Hang a gas net launcher under a drone's payload plate, and take its recoil.

Datum is the centre of the launcher's muzzle shoulder. The barrel is 50 mm in diameter and runs back from there for 86 mm to a 54 mm breech. It points forward and 15 degrees down. A collar, 54 mm across with a 0.5 mm chamfer on its rear edge, is screwed on at the shoulder, after the barrel has been pushed in from behind.

The plate's underside is level, 82.1 mm above the datum. M4 screws, 10 mm long, come down through its 4 mm thickness, at 29.8 and 58.8 mm behind the datum and 18 mm to either side. Width is limited to 64 mm.

A shot pushes the launcher back along its barrel with 500 N. The launcher's roll must be adjustable, then fixed. Used outdoors. Two per aircraft, 240 a year.

Friction alone should not hold 500 N in plastic. So a sleeve, 54 mm outside and 50 inside, runs forward to the shoulder, and the collar bears on its end. Inside the collar's chamfer, over about 240 mm², that is 2.1 MPa of plain pressure. An M4 bolt across a 1.5 mm slit only fixes the roll; its nut sits in a hexagonal pocket.

Behind the sleeve, a block 58 mm wide and 44 mm long rises to the plate and is cut off at 15 degrees to meet it. Four holes, 10 mm deep, are for M4 heat-set inserts. They are 5.6 mm wide, to suit the usual M4 insert. In a 5 mm hole, 0.6 mm too narrow, it would push up too much plastic and could sit askew. Recoil tips the block about its rear upper edge, 62 mm from the barrel's axis: 31 N m, or about 400 N on each front insert. That pull is to be tested.

I print it in ASA with the bore upright. The layers then run round the barrel, recoil presses them together, and the block's bending stress lies along them.

The part in CadQuery (millimetres):

```python
"""Launcher saddle. The pinch bolt only sets the barrel's roll: the collar bears on the sleeve's end, which takes the recoil.

The origin is on the barrel's axis, 122 mm behind the brief's datum; z runs forward along the barrel, and y up, square to it.
"""

import math

import cadquery as cq

ARM_Z = 302
SLIT_W = 1.5
DECK_T = 2.5
DECK_GAP = 56
FLOOR = ARM_Z - DECK_GAP / 2
UNDER = FLOOR - DECK_T
LAUNCHER_X, LAUNCHER_Y, LAUNCHER_Z, LAUNCHER_DIP = 73, 62, 199, 15
BARREL_D = 50
MUZZLE_AT = 122
RING_D = 54
SADDLE_AT, SADDLE_W, SADDLE_L, SADDLE_PINCH, SADDLE_RECESS = 36.5, 58, 44, 34, 8
SADDLE_SCREWS = [(x, y) for x in (-18, 18) for y in (121, 150)]
PAYLOAD_T = 4
PAYLOAD_POST_L = 18
PAYLOAD_Z = UNDER - PAYLOAD_POST_L - PAYLOAD_T
CLEAR = {3: 3.4, 4: 4.5, 5: 5.5}
INSERT_HOLE = 5.6  # for the usual M4 heat-set insert
INSERT_DEPTH = 10
LAUNCHERS = [
    cq.Location((side * LAUNCHER_X, LAUNCHER_Y, LAUNCHER_Z))
    * cq.Location((0, 0, 0), (1, 0, 0), 90 - LAUNCHER_DIP)
    * cq.Location((0, 0, 0), (0, 1, 0), 180)
    for side in (1, -1)
]  # z along the barrel, y up
SADDLE_TOP = LAUNCHERS[0].inverse * cq.Location((LAUNCHER_X, 0, PAYLOAD_Z))

saddle = (
    cq.Workplane("XY", origin=(0, 0, SADDLE_AT))
    .moveTo(-SADDLE_W / 2, 2 * SADDLE_L)
    .lineTo(-SADDLE_W / 2, 0)
    .threePointArc((0, -SADDLE_W / 2), (SADDLE_W / 2, 0))
    .lineTo(SADDLE_W / 2, 2 * SADDLE_L)
    .close()
    .extrude(SADDLE_L)
)
ring = cq.Workplane("XY", origin=(0, 0, SADDLE_AT)).circle(RING_D / 2).extrude(MUZZLE_AT - SADDLE_AT)
slit_y = math.sqrt((BARREL_D / 2) ** 2 - (SLIT_W / 2) ** 2)
bore = (
    cq.Workplane("XY")
    .moveTo(-SLIT_W / 2, 2 * SADDLE_L)
    .lineTo(-SLIT_W / 2, slit_y)
    .threePointArc((0, -BARREL_D / 2), (SLIT_W / 2, slit_y))
    .lineTo(SLIT_W / 2, 2 * SADDLE_L)
    .close()
    .extrude(MUZZLE_AT)
)
saddle = saddle.union(ring).cut(bore)

top = cq.Workplane(cq.Plane(SADDLE_TOP))
saddle = saddle.cut(top.rect(2 * SADDLE_W, 400).extrude(2 * SADDLE_L))
saddle = saddle.cut(top.pushPoints(SADDLE_SCREWS).circle(INSERT_HOLE / 2).extrude(-INSERT_DEPTH))

pinch = cq.Workplane("YZ", origin=(0, SADDLE_PINCH, SADDLE_AT + SADDLE_L / 2))
bolt = pinch.circle(CLEAR[4] / 2).extrude(SADDLE_W, both=True)
head = pinch.workplane(offset=SADDLE_W / 2).circle(4).extrude(-SADDLE_RECESS)
nut = (  # holds the nut from turning
    pinch.workplane(offset=SADDLE_RECESS - SADDLE_W / 2)
    .polygon(6, 7.3 / math.cos(math.pi / 6))
    .extrude(-SADDLE_RECESS)
)
saddle = saddle.cut(bolt).cut(head).cut(nut)

result = saddle
```
